One long side of a suction gripper's frame, please. The frame is 2,300 x 450 mm outside, and the end members are 80 mm high and 60 wide. Zero is the beam's middle, y along it.

A threaded strip on top takes M6 screws at eight stations, 300 mm apart from y -1,050. Each has four screws, at ±15 across and ±45 along. Three more threads lie on the centre line at y -355, -300 and -245. Screw tips come through the strip.

Nine hose blocks need M3 threads in the outer face, 29 mm below mid-height, at y 988, 900, 688, 388, 212, -212, -512, -812 and -1,112. Cross plates support the beam at y ±257. Each station can pull 690 N, 110 mm outboard. Thirty a year.

Every station pulls outboard of the beam, so it is twisted as well as bent. That calls for a closed section: S235 tube, 80 x 60 x 3 mm, standing on its narrow side.

Beyond a cross plate there are three stations. Their moment is 690 x (193 + 493 + 793) = 1.0 kN·m, about 65 MPa with the screw holes taken out and the strip's help ignored. The twist adds under 10 MPa.

The ends are mitred at 45 degrees to meet the end members, so the frame closes without caps. The top wall has 35 clearance holes of 6.6 mm, one under each thread of the strip, to let the screw tips through. The M3 threads go straight into the 3 mm wall: six turns, enough for light hose blocks.

CAD program (CadQuery, mm):

```python
"""Left beam."""

import cadquery as cq


def four(x, y):
    return [(-x, -y), (x, -y), (x, y), (-x, y)]


def row(first, pitch, count):
    return [first + k * pitch for k in range(count)]


CLEAR = {3: 3.4, 4: 4.5, 5: 5.5, 6: 6.6, 8: 9, 10: 11, 12: 13.5, 14: 15.5, 16: 17.5, 20: 22}
FORK_WEB = 320
FRAME_TUBE, FRAME_U, FRAME_TOP, FRAME_L = (80, 60, 3), 195, 25, 2300
FRAME_MID = FRAME_TOP - FRAME_TUBE[0] / 2
CUP_VS = row(-1050, 300, 8)
STAND_HOLES = four(15, 45)
TEE_V = 62
TEE_SCREW_W = -44
CROSSOVER_V, VALVE_BOX_V = -900, -300
OUTRIGGER_HOLES = [(FRAME_U, v) for v in (-55, 0, 55)]


def tube(width, height, wall, half_length):
    """Cold-formed hollow section, EN 10219."""
    outer = (
        cq.Workplane("ZX")
        .rect(width, height)
        .extrude(half_length, both=True)
        .edges("|Y")
        .fillet(2 * wall)
    )
    inner = (
        cq.Workplane("ZX")
        .rect(width - 2 * wall, height - 2 * wall)
        .extrude(half_length, both=True)
        .edges("|Y")
        .fillet(wall)
    )
    return outer.cut(inner)


STATIONS = [(side, v) for side in (-1, 1) for v in CUP_VS]
STAND_PAD_HOLES = [(x, v + y) for v in CUP_VS for x, y in STAND_HOLES] + [(0, VALVE_BOX_V + v) for _, v in OUTRIGGER_HOLES]
TEE_SIDES = [-1 if side < 0 and abs(v + TEE_V) < FORK_WEB / 2 else 1 for side, v in STATIONS]  # on the left side, a hose block that would lie within 160 of the middle goes to the other side of its station, clear of the 320 wide web of the fork that the gripper tilts in
TEE_VS = {side: [v + way * TEE_V for (s, v), way in zip(STATIONS, TEE_SIDES) if s == side] + [CROSSOVER_V] + [VALVE_BOX_V] * (side > 0) for side in (-1, 1)}


def frame_tube(length):
    """Mitred at both ends; +x is its outer face."""
    depth = FRAME_TUBE[1]
    long_end, short_end = length / 2 + depth / 2, length / 2 - 3 * depth / 2
    mitres = (
        cq.Workplane("XY")
        .polyline([(depth, -long_end), (depth, long_end), (-depth, short_end), (-depth, -short_end)])
        .close()
        .extrude(FRAME_TUBE[0], both=True)
    )
    return tube(*FRAME_TUBE, length / 2 + depth).intersect(mitres)


side = -1

top, outside, wall = FRAME_TUBE[0] / 2, FRAME_TUBE[1] / 2, FRAME_TUBE[2]

stand_pad_holes = (
    cq.Workplane("XY", origin=(0, 0, top))
    .pushPoints(STAND_PAD_HOLES)
    .circle(CLEAR[6] / 2)
    .extrude(-2 * wall)
)
tee_holes = (
    cq.Workplane("YZ", origin=(outside, 0, 0))
    .pushPoints([(side * v, TEE_SCREW_W - FRAME_MID) for v in TEE_VS[side]])
    .circle(3 / 2)
    .extrude(-2 * wall)
)

result = frame_tube(FRAME_L).cut(stand_pad_holes).cut(tee_holes)
```
